Design the pin that holds the fixed end of a gas strut. Two such struts balance the lifting door of a benchtop pipetting workstation.

The datum is the inner face of the cabinet's aluminium side plate. The plate is 5 mm thick and has a plain 6.4 mm hole for the pin. On its outer side there are 7 mm of room before the cabinet's cover.

The strut's eye is 6 mm thick with a 6.1 mm bore. Its middle must stand 9.5 mm inboard of the datum, in line with the lever on the door. It swings by about 17 degrees each time the door moves, and it must come off for replacement without the pin being removed.

The strut pushes with 150 N at right angles to the pin. Rooms are at 18 to 28 °C, and 70% ethanol is used for wiping. Each machine has two; we build 200 machines a year.

A strut that pushes 9.5 mm away from a thin plate tries to tip its pin, so the pin needs a broad seat. I turn it from 10 mm bright bar of 303 stainless and leave a collar at full diameter. The collar is 6.3 mm long: it bears on the plate round the 6.4 mm hole and spaces the eye.

The M6 end is 11 mm long. It passes the plate and a 5.2 mm nut and stops 1 mm short of the cover. Its 4.6 mm relief is the weakest section. The strut tips the pin about the collar's edge and pulls there with 150 x 9.5 / 5 = 285 N, or 17 MPa on top of the nut's preload.

The eye turns on a 5.95 mm journal. A groove of 5 mm diameter takes a clip, which comes off when the strut is changed. Between collar and clip there are 6.4 mm for the 6 mm eye, so it swings freely. A 3 mm cross hole through the collar holds the pin while the nut is tightened.

The part in CadQuery (millimetres):

```python
"""Anchor pin."""

import math
import cadquery as cq

FRAME_X = 423
ARM_T = 10
STRUT_X = 413.5


COARSE = {3: 0.5, 4: 0.7, 5: 0.8, 6: 1, 8: 1.25}
STUDS = {  # turned pieces with a threaded end: its size, its length along z, and what it screws into
    "Piston": (3, 6, "Piston bar"), "Push rod": (3, -6, "Ejector"), "Guide post": (5, -8, "Cylinder block"), "Nozzle": (4, 6, "Cylinder block"),
    "Pivot pin": (6, -ARM_T, "Door arm"), "Lever pin": (6, -ARM_T, "Door arm"), "Anchor pin": (6, -11, "Anchor nut"), "Idler pin": (5, -11, "Idler nut"),
}


def turn(*points):
    """Revolves (diameter, z) points about z."""
    profile = cq.Workplane("XZ").polyline([(d / 2, z) for d, z in points]).close()
    return profile.revolve(360, (0, 0, 0), (0, 1, 0))


def stud(name):
    """Profile of a threaded end from its shoulder at z = 0, with relief and chamfer."""
    m, length, _ = STUDS[name]
    way, root, relief = math.copysign(1, length), round(m - 1.4 * COARSE[m], 1), 1 if m < 4 else 1.5
    return [(root, 0), (root, way * relief), (m, way * relief), (m, length - way * 0.5), (m - 1, length), (0, length)]


def tommy_hole(z, d=3):
    """Takes the bar by which a round piece is tightened."""
    return cq.Workplane("XZ", origin=(0, 6, z)).circle(d / 2).extrude(12)


name = "Anchor pin"
reach = FRAME_X - STRUT_X - 3.2

pin = (
    turn((0, reach + 9), (5, reach + 9), (5.95, reach + 8.5), (5.95, reach), (10, reach), (10, 0), *stud(name))
    .cut(turn((5, reach + 6.4), (7, reach + 6.4), (7, reach + 7.15), (5, reach + 7.15)))
    .cut(tommy_hole(reach - 3))
)

result = pin
```
